A robot's waist has an amber signal light in front, and this part is the window that spreads its light. The waist wall is 2.5 mm thick and curved. Its outer face lies 146 mm ahead of the body's axis in the middle and about 136 mm at the ends of a slot with round ends, 168 × 9 mm. Behind it, an LED strip 150 × 10 mm lies on a flat plane 128 mm ahead of the axis and gives 1 W.

The lens goes in from behind, must not push out through the slot, and should keep splashes out. Indoors, 120 a year.

One side has to follow a curved wall and the other a flat LED strip, so the thickness varies along the bar: about 18 mm in the middle and much less at the ends. A moulded piece that thick would sink as it cools, and 120 a year don't justify a tool. It is printed in translucent amber resin, flat back down, which also gives the strip a true surface to stick to.

The front bar is 0.2 mm smaller than the slot all round and stands 0.3 mm proud of the wall. Behind the wall it widens by 4 mm on every side into a flange, 176 × 17 mm. The flange can't pass the slot, and it follows the wall's inner face with a 0.1 mm gap for adhesive, which seals the joint against splashes.

The part in FreeCAD (millimetres):

```python
"""Light lens. An amber bar through the waist, with a flange behind the wall and a flat back for the LED strip."""

import math
import FreeCAD as App
import Part
from FreeCAD import Vector

BELT = ((746, 159, 148, 2.8), (800, 156, 144, 2.8))
THIN = 2.5
BOND = 0.1
PLAY = 0.3
SKIRT_TOP = 746
BELT_POST = 50
BELT_TOP = SKIRT_TOP + BELT_POST + THIN
LIGHT_Z, LIGHT_SIZE, LIGHT_BACK = 774, (168, 9), 128


def blend(rows, at):
    """The sizes of a table anywhere, on a straight line."""
    low, high = rows
    t = (at - low[0]) / (high[0] - low[0])
    return [a + t * (b - a) for a, b in zip(low[1:], high[1:])]


def skin(rows, z, turn, out=0):
    """The point at height z and so many degrees from the front, on the surface that lies out above the skin."""
    if out:
        n = normal(rows, z, turn)
        return skin(rows, z, turn) + Vector(n.x, n.y, 0) * (out / (n.x**2 + n.y**2))
    wide, deep, full = blend(rows, z)
    s, c = math.sin(math.radians(turn)), math.cos(math.radians(turn))
    r = (abs(s) ** full + abs(c) ** full) ** (-1 / full)
    return Vector(wide * r * s, -deep * r * c, z)


def normal(rows, z, turn):
    around = skin(rows, z, turn + 0.1) - skin(rows, z, turn - 0.1)
    return around.cross(skin(rows, z + 0.1, turn) - skin(rows, z - 0.1, turn)).normalize()


def loop(point, count=48):
    """A closed curve round the body through point(turn)."""
    curve = Part.BSplineCurve()
    curve.interpolate(
        Points=[point(140 + k * 360 / count) for k in range(count)],
        PeriodicFlag=True,
        Parameters=[float(k) for k in range(count + 1)],
    )
    return curve.toShape()


def hull(rows, low, high, out=0):
    """The solid inside a skin, from low to high."""
    wires = [Part.Wire([loop(lambda turn: skin(rows, z, turn, out))]) for z in (low, high)]
    return Part.makeLoft(wires, True, False)


def light_slot(grow=0):
    """The face of the slot, in the plane of the flat back."""
    r = LIGHT_SIZE[1] / 2 + grow
    end = LIGHT_SIZE[0] / 2 + grow
    x = end - r
    y = -LIGHT_BACK
    a, b = Vector(-x, y, LIGHT_Z - r), Vector(x, y, LIGHT_Z - r)
    c, d = Vector(x, y, LIGHT_Z + r), Vector(-x, y, LIGHT_Z + r)
    return Part.Face(Part.Wire([
        Part.LineSegment(a, b).toShape(),
        Part.Arc(b, Vector(end, y, LIGHT_Z), c).toShape(),
        Part.LineSegment(c, d).toShape(),
        Part.Arc(d, Vector(-end, y, LIGHT_Z), a).toShape(),
    ]))


outward = Vector(0, LIGHT_BACK - 200, 0)

bar = light_slot(-0.2).extrude(outward)
bar = bar.common(hull(BELT, SKIRT_TOP, BELT_TOP, PLAY))

part = light_slot(4).extrude(outward)
part = part.common(hull(BELT, SKIRT_TOP, BELT_TOP, -THIN - BOND))
part = part.fuse(bar).removeSplitter()

result = part
Part.show(result)
```
